A swinging tool bar on a weeding robot comes to rest against two rubber buffers, and it needs a face for each of them to strike, 160 a year. Taking the top of the bar's 30 mm square steel tube and the inner face of its side plate as datums, the buffer is 30 mm across, its axis lies 21 mm above the tube and 20 mm in from the side, and its end must meet the face 10 mm ahead of the tube's rear. The blow is 3.2 kN, and at the far end of the swing a spring coil 34 mm in diameter comes by with its axis 45 mm above the tube and 44 mm in from the side.

The face sits in the corner between tube and side plate, so a flat piece can be welded along two edges and needs no bracket. It is 35 mm wide and 36 mm high, which just covers the buffer's whole end.

Its upper inner corner is the one that the spring would hit. It is rounded to 15 mm, concentric with the buffer, so no contact area is lost and the coil passes with just under 2 mm to spare.

The thickness is 8 mm. Even if the tube's weld alone held it, 3.2 kN × 21 mm = 67 N m on 35 × 8² / 6 = 373 mm³ makes 180 MPa, and the side weld takes part of that. S235 is enough and welds readily to the bar. The piece is symmetrical through its thickness, so one laser-cut blank turned over serves both sides.

CAD program (build123d, mm):

```python
"""Buffer seat. Welded into the corner between the front tool tube and a lower side; its round shoulder passes the spring.

Drawn lying flat, with the origin off the part: x runs out to the side's inner face at x = 92, y runs up from the tube's top at y = -121, and z = 0 is halfway through the thickness.
"""

from build123d import *

FRAME_Y = 92
LINK_L = 100
TUBE = 30
TUBE_Z = -136
STOP_BUFFER = (30, 40)
STOP_BUFFER_AT = (72, -LINK_L)
SEAT_T = 8


def outline(*corners):
    """A face through corners (u, v) or (u, v, radius)."""
    with BuildSketch() as face:
        Polygon(*[corner[:2] for corner in corners], align=None)
        for u, v, radius in (corner for corner in corners if len(corner) > 2 and corner[2]):
            fillet(face.vertices().sort_by_distance((u, v, 0))[0], radius)
    return face.sketch


(y, z), r, foot = STOP_BUFFER_AT, STOP_BUFFER[0] / 2, TUBE_Z + TUBE / 2
with BuildPart() as seat:
    with BuildSketch():
        add(outline((FRAME_Y, foot), (FRAME_Y, z + r, 6), (y - r, z + r, r), (y - r, foot)))
    extrude(amount=SEAT_T / 2, both=True)

result = seat.part
```
